A passenger cart's driven rear axle needs a housing between gear case and right wheel bearing, with a 28 mm drive shaft turning inside it. Measured inboard from the wheel's mounting face, the bearing housing has a socket 50.2 mm across that ends at 107 mm, and the gear case's flange has an equal socket that ends at 368 mm; two 6 mm suspension plates with 50.4 mm holes sit round the housing at 159 and 211 mm, and a 15 mm thick lug, for the rod that holds the axle sideways, stands on its front at 285 mm. The tyre's middle is at 30 mm and carries 3.2 kN laden, three times that over a bump, or an equal side force 254 mm below the axle against a kerb; the axle works in road spray, and 60 are built a year.

The sockets set the outside at 50 mm and the length at 368 - 107 = 261 mm. The wall is what I can choose.

The worst place is just inboard of the suspension plates, which take the load midway between them, 155 mm from the tyre's middle. A threefold bump bends the tube there with 9.6 kN x 155 mm = 1,490 N m; the kerb gives less, 3.2 x (155 + 254) = 1,310 N m. A 4 mm wall has a section modulus of 6,160 mm³, so the bump comes to about 242 MPa. S355 leaves a margin of 1.5.

The bore is then 42 mm, which leaves 7 mm all round the shaft.

The tube is sawn from round stock with square ends that seat in the sockets. Flange, bearing housing, suspension plates and the rod's lug are welded on. Precise faces belong to those parts, so the tube needs no machining, only powder coating.

The part in CadQuery (millimetres):

```python
"""Right axle tube."""

import cadquery as cq

HUB_X = 585
CASE_X = -130
TUBE_FACE = 78
FLANGE_T = 12
TUBE_D = 50
TUBE_WALL = 4
CUP_IN = -110


def axle_span(s):
    """From the gear case's middle to a rear hub's face."""
    return HUB_X - s * CASE_X


def axle_tube(s):
    return (
        cq.Workplane("XY", origin=(0, 0, CUP_IN + 3))
        .circle(TUBE_D / 2)
        .circle(TUBE_D / 2 - TUBE_WALL)
        .extrude(-(axle_span(s) + CUP_IN - TUBE_FACE - FLANGE_T + 6))
    )


def make_right_axle_tube():
    return axle_tube(-1)


result = make_right_axle_tube()
```
